The control panel at each end of a pallet shuttle cart is a 2 mm sheet that stands 69 mm in front of a 4 mm steel bulkhead. This part bridges that distance and supports the sheet at two places.

At the bulkhead it finds a 10 mm hole, square to the sheet, and nothing may stand out behind. At the other end an M6 × 12 button-head screw comes through a 6.6 mm hole in the sheet. Fitters take the panel off for repairs, so the screw is used often. A blow of 500 N on the panel may land wholly on one part. The bulkhead is welded and coated, and the cart works indoors in dust. We need 1,200 a year.

One round piece does this: 16 mm bright bar of S235, which welds well to the bulkhead, cut to 69 mm between its faces.

A turned spigot, 9.7 mm in diameter and 3 mm long, drops into the 10 mm hole and places the post for welding without a jig. It ends 1 mm inside the 4 mm sheet, so nothing stands out behind.

The other end has an M6 thread 14 mm deep, drilled to 19 mm. The screw reaches 10 mm into it, so it cannot bottom before it clamps the panel. The 16 mm diameter leaves 5 mm of steel around the thread and a broad seat behind the thin sheet. A 500 N blow presses the ring that seats on the bulkhead with only 500 / 122 = 4.1 N/mm². Both ends have their edges broken by 0.5 mm.

CAD program (FreeCAD, mm):

```python
"""Panel post. Its spigot sits in the bulkhead, to which it is welded; the end panel is screwed to its top."""

import math
import FreeCAD as App
import Part
from FreeCAD import Vector

END_Y = 555
PANEL_T = 2
BULKHEAD_T = 4
BULKHEAD_Y = 480
BOX_Y = BULKHEAD_Y + BULKHEAD_T  # the bulkhead's outer face, on which the post seats
POST_D = 16
POST_L = END_Y - PANEL_T - BOX_Y
POST_SPIGOT = (9.7, 3)
POST_THREAD = (6, 14, 19)
EDGE_BREAK = 0.5
PITCH = {3: 0.5, 4: 0.7, 5: 0.8, 6: 1, 8: 1.25, 10: 1.5, 12: 1.75, 14: 2, 16: 2}


def tan(angle):
    return math.tan(math.radians(angle))


def tapped(size, depth, drilled):
    """A blind tapped hole, down from z = 0, with its drilled end and the drill's point."""
    core = round(size - PITCH[size] + 0.001, 1) / 2
    point = core * tan(20)
    thread = Part.makeCylinder(size / 2, depth, Vector(0, 0, -depth))
    drill = Part.makeCylinder(core, drilled - depth, Vector(0, 0, -drilled))
    tip = Part.makeCone(0, core, point, Vector(0, 0, -drilled - point))
    return thread.multiFuse([drill, tip]).removeSplitter()


post = Part.makeCylinder(POST_D / 2, POST_L)
spigot = Part.makeCylinder(POST_SPIGOT[0] / 2, POST_SPIGOT[1], Vector(0, 0, -POST_SPIGOT[1]))
post = post.fuse(spigot).removeSplitter()
ends = [
    e for e in post.Edges
    if abs(e.CenterOfMass.z + POST_SPIGOT[1]) < 1e-4 or abs(e.CenterOfMass.z - POST_L) < 1e-4
]
post = post.makeChamfer(EDGE_BREAK, ends)
post = post.cut(tapped(*POST_THREAD).translated(Vector(0, 0, POST_L)))

result = post
Part.show(result)
```
